Dirty water tank of a cleaning robot, 2,000 a year. x points ahead and y left from the body's vertical axis, z up from the shelf it stands on.

- Holds at least 20 L below z = 356, where a float switch trips.
- Room: mast at x = −207, next tank at x = −13, side shells 264 from the axis, but the drain hose's recess in the left one only about 254. A tray lies on the roof at z = 428.
- Mouth in the roof for a hand and a filter bag, centred at x = −110, 116 × 250, corners of 40.
- Welded fittings in the floor: 36 mm at (−68, ±196) and (−138, −152); 24 mm at (−130, 152).
- Threaded inserts, 14 mm: floor (−146, ±105), (−55, ±125); roof (−125, ±154).
- Float switch M24 × 1.5 in the roof at (−75, 185).
- Suction up to 13 kPa; 240 N of water.
- Detergent, grit, daily rinsing.

A closed vessel with welded fittings, at 2,000 a year, suits rotational moulding in HDPE. The mould is cheap, there is no welded seam, and the fittings weld to the same plastic. The mouth is routed and the ports are drilled afterwards.

The tank fills its room: x from −202 to −18, which leaves 5 mm to mast and neighbour, with sides curved to a radius of 250, just under 4 mm from the hose's recess. Inside the 6 mm walls the plan is about 68,000 mm², so 350 mm of water up to the float is 24 L, or about 23 beside the pipes.

Suction works hardest on the two flat walls. Each has two upright beads, 18 deep, which leave flat panels of at most about 140. At 13 kPa such a panel sees 0.013 × 140² / (2 × 6²) = 3.5 MPa. How far a whole wall draws in is to be tested. Upright corners have a radius of 25 and the rims 12, so that powder coats them evenly and dirt rinses out.

The part in build123d (millimetres):

```python
"""Waste tank. The shelf's top, z = 0 in the brief, is at z = 434 here."""

import math
from functools import cache
from build123d import *

SIDES = (1, -1)  # left, right
UP = (0, 0, 1)
DOWN = (0, 0, -1)
SHELF_Z = 430
SHELF_T = 4
TANK_FOOT = SHELF_Z + SHELF_T
TANK_TOP = 862
TANK_WALL = 6
MOUTH_R = 40
WASTE_TANK = (-202, -18, 250)
WASTE_MOUTH = (-110, 116, 250)
VACUUM_PORT, INLET_PORT, DRAIN_PORT, RETURN_PORT = (-68, -196), (-138, -152), (-68, 196), (-130, 152)
OUTLET_PORT, PLUG_PORT, FILTER_PORTS, TRANSFER_PORT = (22, 145), (22, 196), [(80, s * 65) for s in SIDES], (80, -160)
BIG_PORTS, SMALL_PORTS = [VACUUM_PORT, INLET_PORT, DRAIN_PORT], [RETURN_PORT, OUTLET_PORT, PLUG_PORT, *FILTER_PORTS, TRANSFER_PORT]
BIG_HOLE = 36
SMALL_HOLE = 24
INSERT_HOLE = 14
TANK_INSERTS = [(x, s * y) for x, y in ((-146, 105), (-55, 125), (25, 95), (116, 125)) for s in SIDES]
TRAY_INSERTS = [(x, s * 154) for x in (-125, 104) for s in SIDES]
FLOATS, FLOAT_THREAD, FILL_PORT = [(-75, 185), (66, 184)], 24, (22, -185)


def rounded(*corners):
    """A flat outline through corners (x, y) or (x, y, radius)."""
    spots, ends, edges = [Vector(c[0], c[1]) for c in corners], [], []
    for k, (corner, here) in enumerate(zip(corners, spots)):
        before, after = (spots[k - 1] - here).normalized(), (spots[(k + 1) % len(spots)] - here).normalized()
        setback = corner[2] / math.tan(math.acos(before.dot(after)) / 2) if len(corner) > 2 else 0
        ends.append((here + before * setback, here + after * setback, -before))
    for k, (start, end, heading) in enumerate(ends):
        if (ends[k - 1][1] - start).length > 1e-6:
            edges.append(Edge.make_line(ends[k - 1][1], start))
        if (end - start).length > 1e-6:
            edges.append(Edge.make_tangent_arc(start, heading, end))
    face = Face(Wire(edges))
    return face if face.normal_at().Z > 0 else -face


def mirrored(*corners):
    """An outline that is symmetric about its y axis, from the corners of its +x side."""
    return rounded(*corners, *[(-c[0], *c[1:]) for c in reversed(corners)])


def oblong(width, height, radius):
    return mirrored((width / 2, -height / 2, radius), (width / 2, height / 2, radius))


def slab(face, plane, depth):
    return Solid.extrude(plane * face, plane.z_dir * depth)


def rod(point, way, diameter, length, draft=0):
    """A round pin from point along way; with draft it widens as it goes."""
    plane = Plane(tuple(point), z_dir=tuple(way))
    if draft:
        return Solid.make_cone(diameter / 2, diameter / 2 + length * math.tan(math.radians(draft)), length, plane)
    return Solid.make_cylinder(diameter / 2, length, plane)


@cache
def tank_form(size, inset=0):
    back, front, radius = size
    with BuildPart() as form:
        with BuildSketch(Plane.XY.offset(TANK_FOOT + inset)) as plan:
            Circle(radius - inset)
            with Locations(((back + front) / 2, 0)):
                Rectangle(front - back - 2 * inset, 600, mode=Mode.INTERSECT)
            with Locations(*[(x, s * 62) for x in (back - 22, front + 22) for s in SIDES]):
                Circle(40 + inset, mode=Mode.SUBTRACT)  # beads stiffen the flat walls
            fillet(plan.vertices(), 25 - inset)
        extrude(amount=TANK_TOP - TANK_FOOT - 2 * inset)
        fillet(form.edges().group_by(Axis.Z)[0] + form.edges().group_by(Axis.Z)[-1], 12 - inset)
    return form.part


def tank_ports(size):
    """Place, way in and diameter of each hole, and whether it is tapped. Only the floats screw in, above the water; all else is spin-welded."""
    floor = [(BIG_PORTS, BIG_HOLE, False), (SMALL_PORTS, SMALL_HOLE, False), (TANK_INSERTS, INSERT_HOLE, False)]
    roof = [([FILL_PORT], SMALL_HOLE, False), (TRAY_INSERTS, INSERT_HOLE, False), (FLOATS, FLOAT_THREAD, True)]
    return [((x, y, z), way, d, tapped) for rows, z, way in ((floor, TANK_FOOT, UP), (roof, TANK_TOP, DOWN)) for spots, d, tapped in rows for x, y in spots if size[0] < x < size[1]]


size = WASTE_TANK
mouth = WASTE_MOUTH
ports = tank_ports(WASTE_TANK)

with BuildPart() as part:
    add(tank_form(size))
    add(tank_form(size, TANK_WALL), mode=Mode.SUBTRACT)
    add(slab(oblong(*mouth[1:], MOUTH_R), Plane((mouth[0], 0, TANK_TOP)), -TANK_WALL), mode=Mode.SUBTRACT)
    add([rod(spot, way, d, TANK_WALL) for spot, way, d, _ in ports], mode=Mode.SUBTRACT)

result = part.part
```
